A latch bar on a hoist gripper hangs beside the head and needs a support reaching out to it. Distances are from the face of the head to which the support is welded.

- The face has a locating hole 6 mm in diameter and 4.5 mm deep.
- The bar is 3 mm thick, with its inner face at 30.8 mm. It has a window of 10 × 12 mm with 2 mm corners, the long side along the bar. Each of its flanks lies within 0.01 mm of its place.
- The bar carries a catch on a pivot near its far end, 52 mm from the window's centre. The pivot must stay within 0.5 mm sideways.
- The bar must come off with a spanner. An M8 washer and lock nut, together 9.6 mm thick, hold it at 10 N m.
- It carries up to 22 N across its length.
- Nothing may reach past 50 mm.
- 20 a year, indoors.

The load is small; the bar's angle is what matters. The shaft is turned from S355, which welds to the head, and its tenon is milled after welding so that heat cannot turn it.

The tenon is 9.97 × 11.97 mm, 0.03 mm less than the window. Inside the corners the long flank is straight for about 8 mm, so the catch's pivot can move 0.03 / 8 × 52 = 0.2 mm to either side. The tenon's flanks, like the window's, must lie within 0.01 mm of their places, and both stay free of paint. Where the tenon comes out tight, by 0.01 mm at most, it is stoned until the bar goes on. At the loose limit the play is 0.07 mm and the pivot moves 0.07 / 8 × 52 = 0.46 mm, still within 0.5 mm. Friction under the nut would not guarantee that by itself. The tenon is 2.5 mm high, lower than the 3 mm bar, so the nut clamps the bar and not the tenon.

The tenon's rounded corners reach 7 mm from the axis, so a 15 mm shaft just contains them and leaves a shoulder for the bar.

A 5.9 × 4 mm pilot centres the shaft for welding. The M8 end is 13 mm long, with a 6.4 mm rounded relief at its root, and ends at 46.3 mm.

The model, in CadQuery:

```python
"""Side shaft."""

import cadquery as cq

EDGE = 0.4  # broken edges and lead-ins
M8 = 8
HEAD_AF = 25
M8_RELIEF_D = 6.4
M8_RELIEF_W = 3
M8_RELIEF_RAD = 1
M8_LEAD = 0.8
SHAFT_D = 15
PILOT_D, PILOT_L = 6, 4  # centres the shaft for welding
MORTISE_W, MORTISE_L, MORTISE_RAD, TENON_L = 10, 12, 2, 2.5  # clocks the latch bar
TENON_PLAY = 0.03  # lets the catch's pivot move 0.2 to either side, and 0.46 with all flanks at their loose limit
SHAFT_THREAD_L = 13
CASE_R = 32
CASE_FLOOR = 4.5
TRACK_T = 6
LATCH_PLAY = 0.8  # free gap behind the bar
BAR_R = CASE_R + CASE_FLOOR + TRACK_T + LATCH_PLAY  # the bar's inner face, from the middle of the head


def m8_end(profile, shoulder, length):
    """A round relief and an M8 thread beyond a shoulder."""
    start, tip, depth = shoulder + M8_RELIEF_W, shoulder + length, (M8 - M8_RELIEF_D) / 2
    bottom = M8_RELIEF_D / 2
    setback = M8_RELIEF_RAD * (2**0.5 - 1)  # of the arc's ends from the 45 degree corner
    return (
        profile.lineTo(bottom + M8_RELIEF_RAD, shoulder)
        .tangentArcPoint((bottom, shoulder + M8_RELIEF_RAD), relative=False)
        .lineTo(bottom, start - depth - setback)
        .tangentArcPoint((bottom + setback / 2**0.5, start - depth + setback / 2**0.5), relative=False)
        .lineTo(M8 / 2, start)
        .lineTo(M8 / 2, tip - M8_LEAD)
        .lineTo(M8 / 2 - M8_LEAD, tip)
    )


SHAFT_L = BAR_R - HEAD_AF / 2
SHAFT_PILOT = [(PILOT_D / 2 - 0.05 - EDGE, -PILOT_L), (PILOT_D / 2 - 0.05, EDGE - PILOT_L), (PILOT_D / 2 - 0.05, 0), (SHAFT_D / 2 - EDGE, 0), (SHAFT_D / 2, EDGE)]
SHAFT_SHOULDER = SHAFT_L + TENON_L
SHAFT_END = SHAFT_SHOULDER + SHAFT_THREAD_L

profile = cq.Workplane("XZ").polyline([(0, -PILOT_L), *SHAFT_PILOT, (SHAFT_D / 2, SHAFT_SHOULDER)])
shaft = (
    m8_end(profile, SHAFT_SHOULDER, SHAFT_THREAD_L)
    .lineTo(0, SHAFT_END)
    .close()
    .revolve(360, (0, 0, 0), (0, 1, 0))
)

tenon = (
    cq.Workplane("XY", origin=(0, 0, SHAFT_L))
    .rect(MORTISE_W - TENON_PLAY, MORTISE_L - TENON_PLAY)
    .extrude(TENON_L)
    .edges("|Z")
    .fillet(MORTISE_RAD)
)
waste = cq.Workplane("XY", origin=(0, 0, SHAFT_L)).circle(SHAFT_D).extrude(TENON_L).cut(tenon)

result = shaft.cut(waste)
```
